The can of a 12 V brushed motor returns the flux of its magnets, but its 0.91 mm steel wall is too thin for that. This part adds the missing section from outside.

- Fit on the can, 35.8 mm in diameter. Stations run forward from the can's rear rim.
- Serve two magnets of 130° arc, centred at 90° and 270°, from 19 to 52 mm.
- Assume 0.25 T in the air gap at 12.2 mm radius. Can and part together may carry 2.1 T at most.
- Leave the air vents open; they end at 16.4 mm. The can's front corner starts to curve at 55 mm.
- Keep its angle and do not creep forward. The can has a window at 0° and at 180°, 3.2 mm across and 1.9 mm long, centred at 52.95 mm. Nothing may enter the bore.
- Stay inside a 42 mm tube.
- 100,000 a year, for dry rooms.

Midway between the magnets the wall carries the flux of half a magnet, 65° or 1.13 rad. The can alone would see 0.25 x 12.2 x 1.13 / 0.91 = 3.8 T. Another 0.76 mm of steel brings this to 3.45 / 1.67 = 2.1 T.

I blank the part from DC01 sheet, which is magnetically soft and rolls easily, and curl it into an open ring. The curl is 10° tighter than the ring sits on the can, so the can holds it sprung open and it grips as it tries to close. At 36.8 mm long it runs from 17 to 53.8 mm, past both magnet ends and clear of the vents.

The curve leaves 26° open, centred at 90°, over the middle of a magnet. At its edge the can alone carries only 0.25 x 12.2 x 0.227 / 0.91 = 0.76 T. A straight 1.2 mm lip at each end narrows the opening to about 18°.

Two tabs at the front edge are pressed 0.7 mm into the can's windows. They fix the angle and stop forward creep, and stay within the 0.91 mm wall.

CAD program (CadQuery, mm):

```python
"""Flux ring. z runs forward from its own rear end, which sits 17 mm ahead of the can's rear rim."""

import cadquery as cq

CAN_D = 35.8
SLEEVE_T = 0.76
SLEEVE_L = 36.8
SLEEVE_ARC = 334
SLEEVE_LIP = 1.2
SLEEVE_R, SLEEVE_START = CAN_D / 2 - 0.02, 90 + (360 - SLEEVE_ARC) / 2
LOCK_ARC, LOCK_L, LOCK_DEEP = 9.5, 1.7, 0.7  # a tab on each side is pressed into a window of the can; arc: degrees


def wall_strip(r, t, z, length, arc, middle, rear=0, front=0):
    """A strip of a round wall of inside radius r, with its rear or its front end pushed in so far."""
    return (
        cq.Workplane("XZ")
        .polyline([(r - rear, z), (r + t - rear, z), (r + t - front, z + length), (r - front, z + length)])
        .close()
        .revolve(arc, (0, 0, 0), (0, 1, 0))
        .rotate((0, 0, 0), (0, 0, 1), middle - arc / 2)
    )


staked = True

ring = wall_strip(SLEEVE_R, SLEEVE_T, 0, SLEEVE_L, SLEEVE_ARC, SLEEVE_START + SLEEVE_ARC / 2)

# straight lips at both ends of the sleeve
lip = (
    cq.Workplane("XZ")
    .moveTo(SLEEVE_R + SLEEVE_T / 2, SLEEVE_L / 2)
    .rect(SLEEVE_T, SLEEVE_L)
    .extrude(SLEEVE_LIP)
    .rotate((0, 0, 0), (0, 0, 1), SLEEVE_START)
)
ring = ring.union(lip).union(lip.mirror("YZ"))

for middle in (0, 180) if staked else ():
    ring = ring.cut(wall_strip(SLEEVE_R - 1, 3, SLEEVE_L - LOCK_L, LOCK_L, LOCK_ARC, middle))
    ring = ring.union(wall_strip(SLEEVE_R, SLEEVE_T, SLEEVE_L - LOCK_L, LOCK_L, LOCK_ARC, middle, front=LOCK_DEEP))

result = ring
```
